Holds a mains cord just behind its plug, so that a tug doesn't unplug it.
- It slides on a nylon strap, 5 x 1.1 mm, fixed to the equipment beside the inlet. One face has ratchet notches 0.5 deep every 2 mm; they cover 3.5 mm of the width from one edge, the rest is smooth.
- The cord is 8 mm thick and runs beside the strap's smooth face. The plug's rear end is wider than 14 mm.
- It must go round a cord that is already plugged in, push up to the plug by hand, and stay there under a 50 N pull.
- Bare fingers open it and slide it back; no tools, no loose pieces.
- Dry rooms, flame-retardant material.
- 100,000 a year.

Everything that moves here moves by bending, so it is one moulding in PA6 V0.

A 10 mm long channel guides the strap. Inside it a pawl, 1.8 mm thick, drops a tooth 0.45 mm into the notches, and ledges keep the strap from pressing on the pawl's body. The pawl runs on as a tab; lifting it 8° raises the tooth 1.1 mm, well clear, and 1.4 mm is free behind it.

The cord sits in a stiff jaw with a 1.1 mm wall and an 11.4 mm bore. It is loose on the cord and bears on the plug's rear end. A thinner tongue, 0.8 mm, closes the ring. It is moulded open with a flared end, so the cord pushes in, and its hook then snaps over a barb on the jaw.

The tooth is the weak spot. It is 2 mm wide, so 50 N presses its face with 56 MPa, and with more if the strap sits low in the channel. It must be pull-tested.

The part in CadQuery (millimetres):

```python
"""Cord clamp. z runs along the strap toward its anchor and y downward; the pawl's tooth is at z = 0. The ring is moulded open."""

import math

import cadquery as cq

STRAP_T = 1.1
TOOTH = 0.5
SLIDER_L = 10
PAWL_X = -1.2
PAWL_T = 1.8
PAWL_W = 2.8
PAWL_ROOT = 2
PAWL_TAB = 5
CHANNEL_X, CHANNEL_H, LEDGE_X, LEDGE = (-4.4, 0.7), 5.5, -0.9, 0.75
RING_X, RING_D, RING_WALL, RING_L = 8.25, 13.6, 1.1, 11.6
JAW_END, TONGUE_END, TONGUE_AT, TONGUE_R, TONGUE_T, TONGUE_L = 30, 48, (9.6, -0.8), 10, 0.8, 7
DRAFT = 0.6
SLOPE = math.tan(math.radians(DRAFT))


def block(x0, x1, y0, y1, z0, z1):
    return cq.Workplane("XY", origin=(x0, y0, z0)).box(x1 - x0, y1 - y0, z1 - z0, centered=False)


def drafted(points, length):
    """A convex prism whose walls draw away from the parting plane z = 0."""
    return cq.Workplane("XY").polyline(points).close().extrude(length, taper=DRAFT)


def pawl_room():
    """The slot behind the pawl, into which it is lifted."""
    x0, x1, y = CHANNEL_X[0], PAWL_X - PAWL_T, PAWL_W / 2 + 0.2
    return drafted([(x0, -y), (x1, -y), (x1, y), (x0, y)], SLIDER_L - PAWL_ROOT)


def bow(centre, inner, outer, start, end, length):
    """A drafted arc of wall, from the angle start to the angle end."""
    d = length * SLOPE
    return (
        cq.Workplane("XZ")
        .polyline([(inner, 0), (outer, 0), (outer - d, length), (inner + d, length)])
        .close()
        .revolve(end - start, (0, 0, 0), (0, 1, 0))
        .rotate((0, 0, 0), (0, 0, 1), start)
        .translate((centre[0], centre[1], 0))
    )


def at_end(body, centre, radius, angle):
    """Moves a body from the origin to the end of a bow, with x pointing outward."""
    return (
        body.translate((radius, 0, 0))
        .rotate((0, 0, 0), (0, 0, 1), angle)
        .translate((centre[0], centre[1], 0))
    )


(back, floor), jaw_r, lip = CHANNEL_X, (RING_D - RING_WALL) / 2, RING_X + RING_D / 2 + 0.1

plate_section = cq.Sketch().rect(2, 16).vertices().fillet(0.8)
plate_plane = cq.Workplane("XY", origin=(floor + 1, 0, 0))
plate = plate_plane.placeSketch(plate_section).extrude(SLIDER_L + 2.5, taper=DRAFT)
plate_end = plate_plane.placeSketch(plate_section).extrude(2.5, taper=DRAFT).mirror("XY")

slider_w = floor - back + 3
slider_section = cq.Sketch().rect(slider_w, CHANNEL_H + 2.6).vertices().fillet(0.6)
slider = (
    cq.Workplane("XY", origin=(back - 1.4 + slider_w / 2, 0, 0))
    .placeSketch(slider_section)
    .extrude(SLIDER_L, taper=DRAFT)
)
# the channel is widest at the far end of the slider, and is drawn from there toward z = 0
widening = SLIDER_L * SLOPE
channel = (
    cq.Workplane(cq.Plane((back + 5 - widening / 2, 0, SLIDER_L), (1, 0, 0), (0, 0, -1)))
    .rect(10 + widening, CHANNEL_H + 2 * widening)
    .extrude(SLIDER_L, taper=DRAFT)
)
ledges = (  # ledges keep the strap off the pawl
    cq.Workplane("XY")
    .pushPoints([(LEDGE_X - 0.45, -CHANNEL_H / 2), (LEDGE_X - 0.45, CHANNEL_H / 2)])
    .rect(0.9, 2 * LEDGE)
    .extrude(SLIDER_L, taper=DRAFT)
)
slider = slider.cut(channel).union(ledges)

# jaw, with its finger lip, and a barb at its end
finger_lip = drafted(
    [(lip - 1.1, -0.5), (lip - 0.5, 0.5), (lip, -0.5), (lip, -6.4), (lip - 1.1, -6.4)], RING_L
)
barb = at_end(
    drafted([(0, -1.2), (1.4, -1.9), (1.5, -1.3), (0, 0.8), (-0.935, -0.56)], RING_L),
    (RING_X, 0), jaw_r, JAW_END,
)
bore_r = jaw_r - RING_WALL / 2
bore = cq.Workplane(
    obj=cq.Solid.makeCone(bore_r, bore_r + RING_L * SLOPE, RING_L)
).rotate((0, 0, 0), (0, 0, 1), 90).translate((RING_X, 0, 0))
jaw = (
    # the wall stops 2 degrees short, inside the barb
    bow((RING_X, 0), jaw_r - RING_WALL, jaw_r + RING_WALL / 2, 190, 360 + JAW_END - 2, RING_L)
    .union(finger_lip)
    .union(barb)
    .cut(bore)
)

# tongue: its hook snaps over the barb; the flare leads the cord in, and is pulled to open it
hook = drafted([(-1.2, 0.4), (-1.3, -0.2), (1.4, -3), (0.4, -0.4)], TONGUE_L)
flare = drafted([(0.06, 0.46), (0.05, -1.6), (1.4, -3), (2.1, -2.3)], TONGUE_L)
tongue = (
    # the wall runs on 3 degrees into the hook
    bow(TONGUE_AT, TONGUE_R - TONGUE_T / 2, TONGUE_R + TONGUE_T / 2, TONGUE_END - 3, 138, TONGUE_L)
    .union(at_end(hook, TONGUE_AT, TONGUE_R, TONGUE_END))
    .union(at_end(flare, TONGUE_AT, TONGUE_R, TONGUE_END))
)

# pawl, runs on as the release tab
pawl_plane = cq.Workplane("XY", origin=(PAWL_X - PAWL_T / 2, 0, 0))
pawl = pawl_plane.rect(PAWL_T, PAWL_W).extrude(SLIDER_L, taper=DRAFT)
tab = pawl_plane.rect(PAWL_T, PAWL_W).extrude(PAWL_TAB, taper=DRAFT).mirror("XY")
fingertip = (  # room for a fingertip under the tab
    cq.Workplane("XZ")
    .polyline([(PAWL_X, -1.5), (PAWL_X, -PAWL_TAB), (PAWL_X - 1, -PAWL_TAB)])
    .close()
    .extrude(PAWL_W, both=True)
)

tip = TOOTH - STRAP_T / 2 - 0.05
tooth = (
    cq.Workplane("XZ", origin=(0, -0.7, 0))
    .polyline([(PAWL_X - 0.2, 0), (tip, 0), (tip, 0.25), (PAWL_X - 0.2, 2.4)])
    .close()
    .extrude(-2)
)

clamp = (
    plate.union(plate_end)
    .union(slider)
    .union(jaw)
    .union(tongue)
    .union(pawl)
    .union(tab)
    .cut(fingertip)
    .union(block(back - 0.5, PAWL_X - 0.3, 0.15 - PAWL_W / 2, PAWL_W / 2 - 0.15, 0, SLIDER_L))
    .cut(pawl_room())
    .union(tooth)
)

result = clamp
```
